A drone's spray controller is a live 44.4 V circuit board that works in pesticide mist, so it is cast into soft resin, and this part holds board and resin. From the board's centre and underside: the board is 50 mm long, 132 wide and 2 thick, with holes for M3 screws at x = -20, y = ±61 and x = 20, y = ±55. The screws go down into standoffs whose tops lie 5 mm below the board. Resin must fill the space under the board and cover its upper face by 3 mm, while the plugs above stay free. A frame member lies 31 mm behind the centre and the flight controller 32 mm ahead. The yearly need is 3,000, and the material round the board must not feed a fire.

An open box does the job, and 3,000 a year pays for a simple two-part mould. I choose PC-ABS in its V0 grade, which puts itself out and moulds flat.

The inside clears the board by 0.8 mm all round, enough for resin to run down past its edges. With 1.6 mm walls the tray is about 55 x 137 mm at its rim and stays inside the 63 mm between its neighbours. The floor is 1.6 mm as well, which leaves 3.4 mm under the board for solder joints and resin.

The rim stands 6 mm above the board's underside. Resin to 5 mm gives the 3 mm of cover, with 1 mm in hand against spilling.

Four bosses, 7 mm across at the foot, rise to the board and carry it. The screws pass through them to the standoffs, so their clamping force goes through solid plastic and not through the resin. Walls and bosses have draft.

The model, in CadQuery:

```python
"""Spray tray. The board's centre lies at x = 302, y = 0, and its underside at z = 0."""

import math
import cadquery as cq


def tan(degrees):
    return math.tan(math.radians(degrees))


DRAFT = 1
CLEAR = {2.5: 2.9, 3: 3.4, 4: 4.5, 5: 5.5, 6: 6.6}  # ISO 273 medium clearance holes
SPRAY_BOARD = (50, 132, 3)  # length, width, corner radius
SPRAY_POSTS = [(282, 61), (282, -61), (322, 55), (322, -55)]
TRAY_WALL = 1.6
TRAY_FLOOR = -5
TRAY_RIM = 6
TRAY_BOSS_D = 7


def outline(margin, z):
    """The board's outline at height z, with its sides moved outward by the margin."""
    length, width, radius = SPRAY_BOARD
    return (
        cq.Sketch()
        .rect(length + 2 * margin, width + 2 * margin)
        .vertices()
        .fillet(radius + margin)
        .moved(cq.Location(cq.Vector(302, 0, z)))
    )


def slab(margin, root, tip, draft):
    """The board's outline drawn out along z from root to tip, narrowing by its draft."""
    return (
        cq.Workplane("XY")
        .placeSketch(
            outline(margin, root),
            outline(margin - abs(tip - root) * tan(draft), tip),
        )
        .loft(ruled=True)
    )


def pegs(diameter, root, tip, draft=DRAFT):
    """Round bosses or core pins at the posts that narrow from root to tip."""
    height = abs(tip - root)
    peg = cq.Solid.makeCone(
        diameter / 2,
        diameter / 2 - height * tan(draft),
        height,
        cq.Vector(0, 0, root),
        cq.Vector(0, 0, math.copysign(1, tip - root)),
    )
    return cq.Workplane("XY").pushPoints(SPRAY_POSTS).eachpoint(lambda loc: peg.moved(loc))


room = slab(0.8, TRAY_FLOOR + TRAY_WALL, TRAY_RIM, -DRAFT).cut(
    pegs(TRAY_BOSS_D, TRAY_FLOOR, 0, 3)
)

result = (
    slab(1 + TRAY_WALL, TRAY_RIM, TRAY_FLOOR, DRAFT)
    .cut(room)
    .cut(pegs(CLEAR[3] + 0.2, 0, TRAY_FLOOR))
)
```
